The side wall of a small tracked vehicle's hull is 4 mm aluminium sheet, and a track sprocket hangs on a bearing drum, 180 mm across, welded to its outside. The track pulls with up to 3.7 kN, 122 mm outboard of the wall, and the wall needs an upright stiffener on its inside, 80 mm behind the drum's axis. Measured up from the ground, the hull's floor has its top face at 184 mm, the drum's axis lies at 392, and the flange that carries the lid has its underside at 498; that flange reaches 32 mm inward from the wall. All these neighbours are weldable aluminium and are painted together afterwards. The lid opening beside the flange must stay free. Each vehicle has one on either side, so 24 are needed a year.

The wall alone is too limp for an overhung pull, so the rib has to stand on edge and reach something stiff at both ends. I make it a plain strip, 32 deep, 4 thick and 314 long, which fills the height from floor to flange and is welded to both and to the wall. The depth stops level with the flange's edge, so nothing sticks into the opening.

On edge, the strip has a second moment of 4 × 32³ / 12 = 10,900 mm⁴. A 100 mm width of bare wall has 533, a twentieth of that.

The material is 5052-H32, the same kind of sheet as the hull, because it welds to it readily and takes the same paint. Laser cutting gives square ends that meet floor and flange without fitting. The part needs no holes or bends.

The part in CadQuery (millimetres):

```python
"""Rear wall rib."""

import cadquery as cq

HULL_T = 4
FLOOR_Z, LID_Z, LID_T = 180, 510, 4
FOAM_GAP = 4
FLANGE_W = 36
RIM_Z = LID_Z - LID_T - FOAM_GAP
INNER_Z = FLOOR_Z + HULL_T
WALL_RIB_DEPTH = FLANGE_W - HULL_T

rib = (
    cq.Workplane("XY", origin=(0, 0, INNER_Z))
    .rect(WALL_RIB_DEPTH, HULL_T)
    .extrude(RIM_Z - HULL_T - INNER_Z)
)

result = rib
```
